Under the floor of a small deck robot are two openings, through which spanners set a rod on the finished machine. Once that is done, something must shut both against dust and fingers. It comes off again only for service.

Take the first of two M4 nuts in the chassis as the datum. The second stands 28 mm further along y. The openings lie on either side of them: one from x −31 to −13, the other from x 13 to 45, both from y −10 to 38. The plastic floor is flat there and has bosses under both nuts.

The floor runs only 12 mm above the deck, so everything, heads included, must stay within 5 mm below it. There is no load beyond a chance scrape. We need 1,000 a year.

One flat plate covers both openings, because the two nuts stand on the strip between them. I cut it by laser from 2 mm 5052 sheet. It needs no bend and no tool of its own.

The plate is 90 x 58 mm. It laps the openings by 5 mm at their ends and by 6 and 8 mm at the outer sides, so a small shift of the floor moulding leaves no slit. The corners are rounded to 6 mm.

Two 4.5 mm holes take M4 button-head screws. Plate and heads together hang 2 + 2.2 = 4.2 mm below the floor, inside the 5 mm allowed. A countersunk head would save height, but 2 mm of sheet is too thin to sink an M4 head fully.

The part in OpenSCAD (millimetres):

```openscad
// Setting hatch. The origin is the robot's: the first nut stands at x 79, y 66. The underside is z = 0, and the top lies against the floor.

$fn = 96;

CLEAR_4 = 4.5;
SHEET_T = 2;
HATCH = [87, 80, 90, 58];
HATCH_SCREWS = [[79, 66], [79, 94]];

module window(size, radius = 6) {
    translate([size[0], size[1]])
        offset(r = radius)
            square([size[2] - 2 * radius, size[3] - 2 * radius], center = true);
}

module hatch() {
    linear_extrude(height = SHEET_T)
        difference() {
            window(HATCH);
            for (p = HATCH_SCREWS)
                translate(p)
                    circle(d = CLEAR_4);
        }
}

hatch();
```
